- Carries the front bearing, stops and limit switches of a swinging arm's drive inside a sheet-metal column.
- Datum: shaft axis and the plate's face toward the arm; positions are (down, across) in mm, across counting to the left as seen from the arm.
- Bearing housing: 70 mm spigot, four 6.6 mm holes 42.5 from the axis, on the vertical and horizontal; 3,300 N radial.
- Three pillars to a rear plate, 11.9 mm spigots: (−70, ±62), (70, −62).
- Two locking bolts, M24 × 1.5: (−34.9, ±53.7). Two stop posts with M10 threads in their ends: (34.7, ±51.4). Each takes 2,400 N sideways.
- M3 switch screws: (43.8, 35.9), (45.2, 11.4), (54.3, −16.3), (34.7, −31.0).
- Column walls 186 apart inside. M6 bolts come through them 18 in front of the datum, 40 above and 70 below the axis.
- The finished drive is lowered in from above. This plate then rests on two M4 studs, one in each column wall, 82 below the axis and 3 in front of the datum.
- 150 a year.

The bolts come through the side walls while the bearing needs a plate square to the shaft. One sheet folded to a channel gives both, without welds that would pull the bearing seat out of line.

It is 6 mm S235, laser-cut, folded and zinc-plated. Across the flanges it measures 182 mm, which leaves 2 mm a side for lowering the drive in; shims fill that afterwards. The flanges run forward to 28 mm in front of the datum, past the wall bolts. At 160 mm high the web takes in all three pillars.

The thickness also gives the threads their length: six turns for M6 and four for M24 × 1.5. Holes in web and flanges are drilled and tapped in a jig after folding. The pillars' spigots have only 0.1 mm of play, which a laser's tolerance would use up, and the M6 threads in the flanges start only 7 mm from the bend, where folding 6 mm sheet would pull them out of round.

The central bore is 70.2 mm for the housing's spigot. The stop posts get plain 11 mm holes, because their screws come from the front.

CAD program (build123d, mm):

```python
"""Front drive plate."""

import math
from collections import namedtuple
from build123d import *

Y = Vector(0, 1, 0)
Z = Vector(0, 0, 1)
PITCH = {3: 0.5, 4: 0.7, 5: 0.8, 6: 1.0, 8: 1.25, 10: 1.5}
CLEAR = {3: 3.4, 4: 4.5, 5: 5.5, 6: 6.6, 8: 9.0, 10: 11.0}
DRILL_POINT = 0.3  # height of a 118 degree point over its diameter
Holes = namedtuple("Holes", "points into d depth tap blind sink ream fine", defaults=(False, False, 0, False, 0))


def pitch_of(holes):
    return (holes.fine or PITCH[holes.d]) if holes.tap else 0


def around(radius, *angles):
    return [(radius * math.cos(math.radians(a)), radius * math.sin(math.radians(a))) for a in angles]


def lifted(points, z):
    return [(x, y, z) for x, y in points]


def both(size):
    return (-size, size)


UPRIGHT = (0, 90, 180, 270)
SHEET = 1.5
PIVOT = 615
COLUMN_HALF = 96
INNER_HALF = COLUMN_HALF - SHEET
REDUCER_SPIGOT = 70
REDUCER_BOLTS = 42.5
DRIVE_PLATE, DRIVE_BEND, DRIVE_HALF, FRONT_PLATE, REAR_PLATE = 6, 8, 80, 35, 168.5
PILLARS = [(-70, -62), (-70, 62), (70, -62)]
PILLAR_HOLE = 12
DRIVE_SHIM = 2
DRIVE_BOLT_PITCH = 110
DRIVE_SIDE = INNER_HALF - SHEET - DRIVE_SHIM
DRIVE_SHIMS = [(17, PIVOT - 15), (266, PIVOT)]
FRONT_BOLTS, REAR_BOLTS = ([(x, z + rise) for rise in both(DRIVE_BOLT_PITCH / 2)] for x, z in DRIVE_SHIMS)
FRONT_FLANGE = 7 - FRONT_PLATE
FRONT_PLATE_PATH = [(DRIVE_SIDE, FRONT_FLANGE), (DRIVE_SIDE, DRIVE_PLATE), (-DRIVE_SIDE, DRIVE_PLATE), (-DRIVE_SIDE, FRONT_FLANGE)]
STOP_AT = around(62, *both(56))  # stop posts
STOP_BOLTS = around(64, 180 + 57, 180 - 57)
STOP_BOLT_THREAD = 24
SWITCH_RADIUS = 50.4
SWITCH_ANGLE = 28
SWITCH_THICK = 10.3
SWITCH_HOLES = [(5.15, 11.1), (-5.15, -11.1)]  # V3 microswitch
FLEXION_RADIUS = 60.4
FLEXION_ANGLE = 102
SWITCH_PLACES = [Rot(0, 0, a) * Pos(SWITCH_RADIUS, 0) for a in both(SWITCH_ANGLE)]
FLEXION_PLACES = [Rot(0, 0, a) * Pos(FLEXION_RADIUS, 0, SWITCH_THICK * (a < 0)) * Rot(180 * (a < 0), 0, 0) for a in both(FLEXION_ANGLE)]  # switches on the rear plate; they make no holes in this one
SWITCH_SCREWS, FLEXION_SCREWS = ([tuple((place * Pos(hole)).position)[:2] for place in places for hole in SWITCH_HOLES] for places in (SWITCH_PLACES, FLEXION_PLACES))
FRONT_FLANGE_HOLES, REAR_FLANGE_HOLES = ([Holes([(PIVOT - z, way * DRIVE_SIDE, x - plate) for x, z in bolts], Y * -way, 6, DRIVE_PLATE, tap=True) for way in (-1, 1)]
                                         for plate, bolts in ((FRONT_PLATE, FRONT_BOLTS), (REAR_PLATE, REAR_BOLTS)))
CARRIER_HOLES = [Holes(lifted(around(REDUCER_BOLTS, *UPRIGHT), 0), Z, 6, DRIVE_PLATE, tap=True), Holes(lifted(PILLARS, 0), Z, PILLAR_HOLE, DRIVE_PLATE)]
FRONT_PLATE_HOLES = [*FRONT_FLANGE_HOLES, *CARRIER_HOLES, Holes(lifted(STOP_BOLTS, 0), Z, STOP_BOLT_THREAD, DRIVE_PLATE, tap=True, fine=1.5),
                     Holes(lifted(SWITCH_SCREWS, 0), Z, 3, DRIVE_PLATE, tap=True), Holes(lifted(STOP_AT, 0), Z, CLEAR[10], DRIVE_PLATE)]


def facing(point, way):
    """A place whose z axis points the given way."""
    return Plane(origin=point, z_dir=way).location


def hole_form(holes):
    """What one hole takes away, from its mouth at z = 0 upward."""
    radius, depth = holes.d / 2, holes.depth
    mouth = [(holes.sink / 2, 0), (radius, holes.sink / 2 - radius)] if holes.sink else [(radius, 0)]
    floor = [(radius, depth), (0, depth)]
    if holes.blind:
        core, deeper = (holes.d - pitch_of(holes)) / 2, depth + 3 * pitch_of(holes)
        floor = [(radius, depth), *[(core, depth), (core, deeper)] * holes.tap, (0, deeper + 2 * core * DRILL_POINT)]
    with BuildPart() as form:
        with BuildSketch(Plane.XZ):
            Polygon((0, 0), *mouth, *floor, align=None)
        revolve(axis=Axis.Z)
    return form.part


def drill(table):
    for holes in table:
        form = hole_form(holes)
        add([facing(point, holes.into) * form for point in holes.points], mode=Mode.SUBTRACT)


def bent_section(path, thick, radius):
    """Section of a folded sheet: one face follows the path, and the metal lies to the left of it."""
    points = [Vector(*p) for p in path]
    lefts = [Z.cross(b - a).normalized() for a, b in zip(points, points[1:])]
    normals = [lefts[0], *((a + b) / (1 + a.dot(b)) for a, b in zip(lefts, lefts[1:])), lefts[-1]]
    others = [p + n * thick for p, n in zip(points, normals)]
    with BuildSketch() as section:
        Polygon(*[(p.X, p.Y) for p in points + others[::-1]], align=None)
        for k in range(1, len(points) - 1):
            inside, outside = (others[k], points[k]) if lefts[k - 1].cross(lefts[k]).Z > 0 else (points[k], others[k])
            fillet(section.vertices().sort_by_distance(inside)[0], radius)
            fillet(section.vertices().sort_by_distance(outside)[0], radius + thick)
    return section.sketch


def ring(outside, inside, start, end, mode=Mode.ADD):
    """A cylinder or sleeve along z."""
    with BuildSketch() as face:
        Circle(outside / 2)
        if inside:
            Circle(inside / 2, mode=Mode.SUBTRACT)
    extrude(Plane.XY.offset(start) * face.sketch, end - start, mode=mode)


path = FRONT_PLATE_PATH
holes = FRONT_PLATE_HOLES

with BuildPart() as plate:
    extrude(Plane.YZ * bent_section(path, DRIVE_PLATE, DRIVE_BEND), DRIVE_HALF, both=True)
    ring(REDUCER_SPIGOT + 0.2, 0, 0, DRIVE_PLATE, Mode.SUBTRACT)
    drill(holes)

result = plate.part
```
